Two posts on each side of a robot's tower need bracing near their feet. The same place must carry a fan and a loudspeaker. Positions are (y ahead of the wheel axle, z above ground).

- Posts: 30 mm wide, at y = -170 and 165, slotted for M5; free from z = 386 to 650.
- Fan outside: 120 mm square, 114 mm airway, centre (60, 474), M4 holes 105 apart.
- An air elbow inside covers y 0 to 120 and z 412 to 548, and closes off the back of the fan's screws. Its own M4 screws are at (-7, 510) and (127, 510).
- Speaker outside: centre (-45, 440), body 72 mm, four M4 holes 63 apart, reachable from inside.
- A push on the robot racks each side with 46 N m in its plane.
- Warm, filtered air. 48 a year; the same part should serve left and right.

A flat sheet across both posts does the bracing, and fan and speaker then cost only holes. It measures 365 × 156 mm, flush with the outer faces of the posts, and takes two M5 screws in each post, 120 mm apart. The 46 N m become 46 / 0.335 = 137 N along each post, about 70 N for each screw. Each post also twists its pair of screws with half the moment, which puts 46 / 2 / 0.12 = 192 N across the post on each. Together that is about 204 N for each screw. Tightened to 3 N m, an M5 screw presses with 3 / (0.2 × 0.005) = 3000 N, and at a friction of 0.15 it holds 450 N.

I laser-cut it from 2.28 mm 5052-H32. There are no bends, so one blank fits either side when turned over, before its nuts go in.

The elbow hides the back of the fan's screws, and nobody could hold a loose nut there. Those four holes and the elbow's two are therefore 5.4 mm, for pressed-in M4 nuts. The speaker's nuts can be reached, so its holes are plain 4.5 mm.

Between the 114 mm fan opening and the 73 mm speaker opening 17 mm of metal remain, and 15 mm above the fan.

The part in CadQuery (millimetres):

```python
"""Vent plate. Braces the foot of the tower, and carries a fan and a speaker. Drawn flat: x here is the brief's y, y is the height above ground, and z runs through the sheet."""

import cadquery as cq

CLEAR = {3: 3.4, 4: 4.5, 5: 5.5, 6: 6.6, 8: 9}  # clearance holes
TRAY_T = 2.28
POST = 30
POST_Y = (-170, 165)
TOWER_Y = (POST_Y[0] - POST / 2, POST_Y[1] + POST / 2)
VENT_PLATE_Z, VENT_SCREW_Z = (390, 546), (410, 530)
FAN_HOLES = 105
FAN_AT = (60, 474)
FAN_CUT = 114
ELBOW_SCREWS = [(FAN_AT[0] + s * 67, 510) for s in (1, -1)]
CLINCH = (7.9, 2, 5.4, 0.9)
SPEAKER_CUT = 73
SPEAKER_HOLES = 63
SPEAKER_AT = (-45, 440)


def grid(size, at=(0, 0)):
    """The four corners of a hole pattern."""
    u, v = size
    return [(at[0] + a * u / 2, at[1] + b * v / 2) for a in (1, -1) for b in (1, -1)]


FAN_SCREWS = grid((FAN_HOLES, FAN_HOLES), FAN_AT)

plate = (
    cq.Workplane("XY")
    .moveTo(sum(TOWER_Y) / 2, sum(VENT_PLATE_Z) / 2)
    .rect(TOWER_Y[1] - TOWER_Y[0], VENT_PLATE_Z[1] - VENT_PLATE_Z[0])
    .extrude(TRAY_T)
    .edges("|Z")
    .fillet(6)
    .copyWorkplane(cq.Workplane("XY", origin=(0, 0, TRAY_T)))
    .pushPoints([(y, z) for y in POST_Y for z in VENT_SCREW_Z])
    .hole(CLEAR[5])
    .pushPoints([FAN_AT])
    .hole(FAN_CUT)
    .pushPoints([*ELBOW_SCREWS, *FAN_SCREWS])
    .hole(CLINCH[2])
    .pushPoints([SPEAKER_AT])
    .hole(SPEAKER_CUT)
    .pushPoints(grid((SPEAKER_HOLES, SPEAKER_HOLES), SPEAKER_AT))
    .hole(CLEAR[4])
)

result = plate
```
